- Retains ball bearings at both ends of a vertical ball screw; one piece should serve both places. 200 a year.
- Lower place: a round housing, 46 mm across. The bearing's outer ring is 28 mm and stands 0.3 mm proud. A 16 mm screw turns through the cap.
- Upper place: a slider with a bearing of 26 mm outside diameter, flush with its face. A circlip with lugs to 16.2 mm diameter turns there.
- Both places have four M4 screws on a 37 mm circle.
- In the slider a cable hole comes within 28.8 mm of the axis.
- Axial load: up to 400 N at the lower place, none to speak of above.
- Dry and lightly greased.

One ring for both ends must touch only the outer rings and clear whatever turns. A 23 mm bore does this: it leaves 2.5 mm of land on the 28 mm bearing and 1.5 mm on the 26 mm one, with more than 3 mm round both screw and circlip.

The outside is 50 mm, wider than the housing, which gives 4.25 mm of metal beyond the 4.5 mm screw holes. It still stays 3.8 mm from the cable hole.

It is laser cut from 4 mm steel, tumbled and zinc plated. No turning is needed, since the bearing locates itself in its seat and the cap only presses.

At 400 N each screw takes 100 N. Tightening asks far more, since the proud bearing keeps the cap off the housing. At 1 Nm an M4 screw pulls some 1.25 kN, so the four press with 5 kN, 4.5 mm outside the bearing's edge. These 22.5 Nm try to dish the ring, which puts 22.5 / 2π = 3.6 Nm on its section, 9 x 4 mm of metal at a screw hole: some 150 MPa. The load of 400 N, on a lever of at most 7 mm, adds 19 MPa at most. Mild steel yields at about 235 MPa, so the cap holds at 1 Nm but would start to yield at 2 Nm: tighten the lower screws to 1 Nm, no more.

CAD program (CadQuery, mm):

```python
"""Bearing cap."""

import math
import cadquery as cq

HOUSING_D = 46
HOUSING_PCD = 37
HOUSING_BORE = 24
BEARING_CAP_T = 4
CLEAR = {3: 3.4, 4: 4.5, 5: 5.5, 6: 6.6, 8: 9}

HOUSING_HOLES = HOUSING_PCD / math.sqrt(2)


def make_bearing_cap():
    return (
        cq.Workplane("XY")
        .circle(HOUSING_D / 2 + 2)
        .circle((HOUSING_BORE - 1) / 2)
        .extrude(BEARING_CAP_T)
        .faces(">Z")
        .workplane(origin=(0, 0, BEARING_CAP_T))
        .rarray(HOUSING_HOLES, HOUSING_HOLES, 2, 2)
        .hole(CLEAR[4])
    )


result = make_bearing_cap()
```
